- Keeps a welding torch's cable and four motor leads apart where they pass through a robot's roll joint.
- Steel tube: bore 32 mm. Its front flange face is z = 0, and the tube runs back to z = −130.
- In front of it the forearm has a 50 mm bore up to z = 11, then a flat floor, 83 mm across, that faces forward. Two M4 threads in the floor, on a 68 mm circle, opposite each other, at 60° and 240° from +x toward +y; with the roll at zero, +x points down and +y to the robot's left. Six M6 screw heads on 12 mm washers stand on the same floor, on a 70 mm circle, every 60° from 30° on.
- Tube and forearm turn together, ±180°; behind the tube the leads coil and uncoil.
- Torch cable 18 mm, with an end fitting 21 mm across that must pass.
- Leads: two of 6 mm and two of 5 mm, with 10 mm plugs already fitted.
- Fitted from the front. 400 a year.

A 21 mm fitting has to pass, so the cable gets a round lane of 22 mm. In a 32 mm tube that leaves a crescent about 8 mm deep, too small for a 10 mm plug. I therefore leave the leads' lane open to the tube's wall. The leads are drawn through the empty tube, and the liner is pushed in afterwards.

To make room, the cable's lane lies 3.7 mm off centre, and its walls are only 0.85 to 1 mm thick. Behind the tube the lane runs on as a 70 mm spout, so the coiling leads can't rub on the torch cable.

The body is 31.4 mm across and stands 3 mm out of the tube at the rear. At the front a 48 mm collar passes the forearm's bore, and two posts carry 3 mm ears that are screwed to the floor.

An off-centre lane, an open side and a long spout in one piece suit powder printing in PA12, which is tough and needs no mould at 400 a year.

Such printing holds only about ±0.3 mm, so the body has 0.6 mm of play in the tube. With 0.2 mm, a liner on the large side wouldn't go in; now the largest, 31.7 mm across, still has 0.3 mm.

On the lane's open side the liner doesn't cover the steel tube's rear rim, and the leads alone would chafe on it as they coil. Once the liner is screwed down, a cable tie therefore holds all four to the spout, so that they bend behind the tie and not on the rim. On a smooth spout the tie could creep off to the rear, so a rib 10 mm behind the body stops it, on the side away from the leads. The tie is put on from behind, while the room there is still open: snug, but not so tight that it squeezes the thin spout, and with its head at the spout's side, where it stands out least.

CAD program (OpenSCAD, mm):

```openscad
// Roll liner. z = 0 lies on the roll tube's flange; the leads' lane is toward -x. Its ears lie on the floor of the forearm's root.

$fn = 96;
eps = 0.01;

LEAD = 0.5;
M4_CLEARANCE = 4.5;

// The roll tube
J4_TUBE_BORE = 32;
J4_TUBE_FLANGE_HIGH = 3;
J4_TUBE_LENGTH = 130;

TORCH_LANE = 22;
LANE_WALL = 1;
LANE_FLOOR = 5;
SPOUT_LONG = 70;
LINER_COLLAR = 48;
LINER_PROUD = 3;
LINER_PLAY = 0.3;  // the play is on each side
TIE_ROOM = 10;     // behind the body, a cable tie holds the leads to the spout
TIE_RIB = 3;       // a rib so thick keeps it there
LANE_OFFSET = (J4_TUBE_BORE - TORCH_LANE) / 2 - LINER_PLAY - LANE_WALL;

LINER_EAR = 10;
LINER_POST = 4;
LINER_SCREWS_GRIP = 3;
LINER_SCREWS_PCD = 68;
LINER_SCREWS_ANGLE = 60;

ROOT_FLOOR = 14;  // from the reducer's output face
LINER_SEAT = ROOT_FLOOR - J4_TUBE_FLANGE_HIGH;

d = J4_TUBE_BORE - 2 * LINER_PLAY;
end = -J4_TUBE_LENGTH - LINER_PROUD;
top = LINER_SEAT + LINER_SCREWS_GRIP;
spout_d = TORCH_LANE + 2 * LANE_WALL - LINER_PLAY;
posts = LINER_COLLAR - 2 * LINER_POST;
chamfer = 0.3;

module at_screws() {
    for (a = [0, 180])
        rotate(LINER_SCREWS_ANGLE + a)
            translate([LINER_SCREWS_PCD / 2, 0])
                children();
}

module ears() {
    difference() {
        hull() at_screws() circle(d = LINER_EAR);
        circle(d = posts);
        at_screws() circle(d = M4_CLEARANCE);
    }
}

module spout(from, to) {
    translate([LANE_OFFSET, 0, from])
        cylinder(d = spout_d, h = to - from);
}

module body() {
    rotate_extrude()
        polygon([
            [0, end],
            [d / 2 - chamfer, end],
            [d / 2, end + chamfer],
            [d / 2, LEAD],
            [LINER_COLLAR / 2, LEAD],
            [LINER_COLLAR / 2, LINER_PROUD],
            [0, LINER_PROUD]
        ]);
}

// The leads' lane, beside the spout's wall
module leads_lane() {
    difference() {
        translate([-d - LANE_FLOOR, -d / 2, end - eps])
            cube([d, d, LINER_PROUD - end + 2 * eps]);
        spout(end - 1, LINER_PROUD + 1);
    }
}

// The tie's rib, away from the leads
module tie_rib() {
    translate([0, 0, end - TIE_ROOM - TIE_RIB])
        intersection() {
            cylinder(d = d, h = TIE_RIB);
            translate([0, -d, -1]) cube([d, 2 * d, TIE_RIB + 2]);
        }
}

difference() {
    union() {
        difference() {
            body();
            leads_lane();
        }
        spout(end - SPOUT_LONG, end);
        tie_rib();
    }
    translate([LANE_OFFSET, 0, end - SPOUT_LONG - eps])
        cylinder(d = TORCH_LANE, h = LINER_PROUD - end + SPOUT_LONG + 2 * eps);
}

// Posts on the collar carry the ears
translate([0, 0, LINER_PROUD])
    linear_extrude(LINER_SEAT - LINER_PROUD + eps)
        intersection() {
            ears();
            circle(d = LINER_COLLAR);
        }
translate([0, 0, LINER_SEAT])
    linear_extrude(top - LINER_SEAT)
        ears();
```
